This part brings the gate current of a sealed thyristor out through its ceramic wall to a circuit board, all round.

Measure from the capsule's axis. Two alumina rings, 98 mm bore and 105 mm outside, grip the part from above and below, gas-tight. Inside, twelve copper strips 2.5 mm wide end at radius 48 mm and touch its underside. Outside, the board's top is level with that underside and starts at radius 61 mm. Eight M3 screws stand at radius 68 mm, the first at 11.25°, then every 45°. They are at cathode potential, 20 V from the gate. So are eight blocks, 16 mm wide, midway between the screws from radius 63.5 to 72 mm.

There is room for 0.5 mm of thickness and 72 mm of radius. The current is 4 kA for a few microseconds: at turn-off the gate takes over all that the thyristor carries. Yearly need: 5,000.

Low inductance asks for a wide path all round, so this is one flat ring with eight fingers, stamped from 0.4 mm oxygen-free copper. Thin soft copper brazes well between ceramics and yields as it shrinks more than they do.

The inner lip reaches in to radius 46 mm, which gives each strip 2 mm of overlap for a weld. The ring runs out to 60 mm. From there fingers 20 mm wide reach 71.5 mm and lie on the board.

Each finger has a 4.8 mm hole, so a centred M3 screw passes with 0.9 mm all round and does not short the gate. The hole leaves 15.2 mm of width: 4,000 A / (8 × 15.2 × 0.4 mm²) = 82 A/mm², harmless for microseconds. The finger edges stay at least 6.7 mm from the cathode blocks. Outer corners are rounded to 0.8 mm.

CAD program (build123d, mm):

```python
"""Gate terminal."""

from build123d import *

TERMINAL_T, LIP_R, TERMINAL_R = 0.4, 46, 60
FINGER_W, FINGER_R, FINGER_HOLE_D = 20, 71.5, 4.8  # 0.9 clear of its screw, which is at the cathode's potential
SCREWS = 16
SCREW_R = 68
SCREW_START = 180 / SCREWS
FINGERS = SCREWS // 2
FINGER_START = SCREW_START

with BuildPart() as part:
    with BuildSketch() as sketch:
        Circle(TERMINAL_R)
        with PolarLocations(FINGER_R - FINGER_W / 2, FINGERS, FINGER_START):
            Rectangle(FINGER_W, FINGER_W)
        Circle(FINGER_R, mode=Mode.INTERSECT)
        fillet(sketch.vertices(), 0.8)
        Circle(LIP_R, mode=Mode.SUBTRACT)
        with PolarLocations(SCREW_R, FINGERS, FINGER_START):
            Circle(FINGER_HOLE_D / 2, mode=Mode.SUBTRACT)
    extrude(amount=TERMINAL_T)

result = part.part
```
